An airspeed probe sticks out of a small aircraft's left wing. This part holds it in the leading edge and closes the gap in the skins round it.

Datum: the leading edge, 380 mm out from the centre plane; x aft.

- Probe: 4 mm tube parallel to the flight direction, in the chord plane. It reaches from x -44 to 22. A head 9 mm wide with two hose barbs follows at x 21, so it enters from behind.
- Wing skins: 0.5 mm each, with a notch 11 mm wide that reaches 6 mm behind the leading edge.
- Wing section there: chord 186 mm, about 14% thick.
- Strips inside the nose end 11.15 mm to each side.
- The crew pulls a tight rubber cover off the probe before each flight.
- The airflow ahead of the wing should stay smooth.
- 300 a year.

The probe must point straight ahead and survive a daily tug on its cover, so it needs a long seat. The bore is 4.3 mm, which leaves a glue line, and holds the probe over about 28 mm.

The part has three zones. Inside the wing, a block fills the nose between the two strips, back to 10% of the chord. It is bonded under both skins, so the pull goes into them over a broad area. In the notch, the surface takes the wing's own outline, with 0.2 mm of play all round. Ahead of that a small cone, about 8 mm across at the leading edge and 6.2 mm at its tip, leads the air from the probe onto the wing.

The bore runs right through, so the probe slides in from behind before the mount goes into the wing.

An aerofoil surface, a cone and a block in one small piece would take several set-ups to machine. It is printed in black PA12.

CAD program (CadQuery, mm):

```python
"""Pitot mount.

x runs aft from the aircraft's nose, with the leading edge at x 305.8 here; z is up from the chord plane.
Drawn in the right wing, then mirrored into the left one, where its middle lies at y -380.
"""

import math
import cadquery as cq

BOND = 0.15  # glue line
PLAY = 2 * BOND  # by which a printed seat is larger than what it takes
CUTTER_R = 1.6
WING_ROOT = 72
WING_TIP = 915
ROOT_SECTION, TIP_SECTION = (270, 215, 0.14), (368, 136, 0.13)
CAMBER = 0.02
EDGE = 1.2
SKIN = 0.5
UNDER_SKIN = SKIN + BOND
PITOT_Y = 380
PITOT_NOTCH = (16, 11)


def blend(a, b, t):
    return tuple(p + (q - p) * t for p, q in zip(a, b))


def foil_z(section, f, way, camber):
    """Height of the upper (1) or lower (-1) side of a NACA four-digit section at chord fraction f."""
    _, chord, ratio = section
    half = 5 * ratio * (0.2969 * math.sqrt(f) - 0.126 * f - 0.3516 * f ** 2 + 0.2843 * f ** 3 - 0.1036 * f ** 4)
    return chord * (4 * camber * f * (1 - f) + way * half) + way * f * EDGE / 2


FRACTIONS = [(k / 14) ** 2 for k in range(15)]


def foil_wire(section, y, camber):
    """A whole section in the plane across the span at y."""
    spots = [(f, 1) for f in FRACTIONS[:0:-1]] + [(f, -1) for f in FRACTIONS]
    points = [(section[0] + f * section[1], foil_z(section, f, way, camber)) for f, way in spots]
    return (
        cq.Workplane("XZ", origin=(0, y, 0))
        .spline(points, parameters=list(range(len(points))))
        .close()
        .val()
    )


def room_z(section, f, way, camber, inset):
    """The same height, a wall's thickness inside."""
    slope = (foil_z(section, f + 0.001, way, camber) - foil_z(section, f, way, camber)) / (0.001 * section[1])
    return foil_z(section, f, way, camber) - way * inset * math.hypot(1, slope)


def room_wire(section, y, camber, inset, chord):
    """The room inside a section, between two chord fractions."""
    steps = [(math.sqrt(chord[0]) * (1 - k / 10) + math.sqrt(chord[1]) * k / 10) ** 2 for k in range(11)]
    top, bottom = (
        [(section[0] + f * section[1], room_z(section, f, way, camber, inset)) for f in steps[::way]]
        for way in (1, -1)
    )
    return (
        cq.Workplane("XZ", origin=(0, y, 0))
        .spline(top, parameters=list(range(11)))
        .lineTo(*bottom[0])
        .spline(bottom, parameters=list(range(11)))
        .close()
        .val()
    )


def wing_section(y):
    (x0, c0, t0), (x1, c1, t1) = ROOT_SECTION, TIP_SECTION
    x, chord, thick = blend((x0, c0, c0 * t0), (x1, c1, c1 * t1), (y - WING_ROOT) / (WING_TIP - WING_ROOT))
    return x, chord, thick / chord


def wing_solid(y0, y1):
    return cq.Solid.makeLoft([foil_wire(wing_section(y), y, CAMBER) for y in (y0, y1)], True)


def wing_room(y0, y1, inset, chord):
    return cq.Solid.makeLoft([room_wire(wing_section(y), y, CAMBER, inset, chord) for y in (y0, y1)], True)


x = wing_section(PITOT_Y)[0]
pitot_notch = (
    cq.Workplane("XY", origin=(x - 2, PITOT_Y, 0))
    .box(PITOT_NOTCH[0] - 0.4, PITOT_NOTCH[1] - 0.4, 40)
    .edges("|Z")
    .fillet(CUTTER_R)
)
bore = cq.Workplane("YZ", origin=(x - 10, PITOT_Y, 0)).circle((4 + PLAY) / 2).extrude(40)

mount = (
    cq.Workplane(obj=wing_solid(PITOT_Y - 9, PITOT_Y + 9))
    .intersect(pitot_notch)
    .union(cq.Workplane(obj=wing_room(PITOT_Y - 11, PITOT_Y + 11, UNDER_SKIN + 0.02, (0.012, 0.1))))
    .union(cq.Workplane(obj=cq.Solid.makeCone(3.1, 4.8, 14, cq.Vector(x - 9, PITOT_Y, 0), cq.Vector(1, 0, 0))))
    .cut(bore)
)

result = mount.mirror("XZ")
```
